A driven wheel of a 10 t cart runs between two upright bearing walls. This part joins the walls at the top and carries the wheel unit under the frame.

Datum: the wheel's middle, x along the axle, y in the rolling direction.

- Above: two frame pads, each 350 mm in x and 90 mm in y, centred at y = ±195. They have M16 threads at x = ±150, y = ±175 and ±215. The bolts go in from below.
- Below: walls 19 mm thick, from x = ±95 outward, reaching y = ±230, of weldable steel.
- The wheel is 350 mm in diameter and 160 wide. Its top lies 23 mm below the pads.
- Loads: 42.6 kN upward, and 15 kN along y or 21 kN along x at the floor, 373 mm below the pads.
- Grit may stick to the tread.
- Number needed: 80 a year.

The walls stand under the pads, so the 42.6 kN passes upward by direct contact and the bolts only have to hold the unit in place. A flat plate does this. I use S355, 19.05 mm thick, 350 x 480 mm, which covers both pads out to their edges.

A closed plate would leave only 4 mm above the wheel, and grit on the tread would rub. I cut an opening of 164 x 200 mm over it. At the opening's ends the round tread has already dropped about 35 mm below the plate. The opening's sides lie at x = ±82, which leaves 13 mm of plate inside each wall for its weld.

Eight 17.5 mm holes match the M16 threads. The harder push, 21 kN, tilts the unit with 7.8 kN m. Over 300 mm between the bolts that is 26 kN, shared by four of them. The outline is laser cut and the holes are drilled.

CAD program (CadQuery, mm):

```python
"""Bracket top. z = 0 is its underside, 179 above the wheel's middle."""

import cadquery as cq

PL19 = 19.05
SIDES = (-1, 1)
CLEAR = {3: 3.4, 4: 4.5, 5: 5.5, 6: 6.6, 8: 9, 12: 13.5, 16: 17.5}
DRIVE_SPAN = 175
PAD, PAD_OUT, PAD_BOLT = (350, 90), 20, (150, 20)
PAD_HOLES = [(s * PAD_BOLT[0], e * PAD_BOLT[1]) for s in SIDES for e in SIDES]
BRACKET_BOLTS = [(x, e * (DRIVE_SPAN + PAD_OUT) + y) for e in SIDES for x, y in PAD_HOLES]
WHEEL_W = 160

window = (
    cq.Workplane("XY")
    .rect(WHEEL_W + 4, WHEEL_W + 40)
    .extrude(PL19)
    .edges("|Z")
    .fillet(20)
)

top = (
    cq.Workplane("XY")
    .rect(PAD[0], 2 * (DRIVE_SPAN + PAD_OUT) + PAD[1])
    .extrude(PL19)
    .edges("|Z")
    .fillet(10)
    .cut(window)
    .faces(">Z")
    .workplane(origin=(0, 0, PL19))
    .pushPoints(BRACKET_BOLTS)
    .hole(CLEAR[16])
)

result = top
```
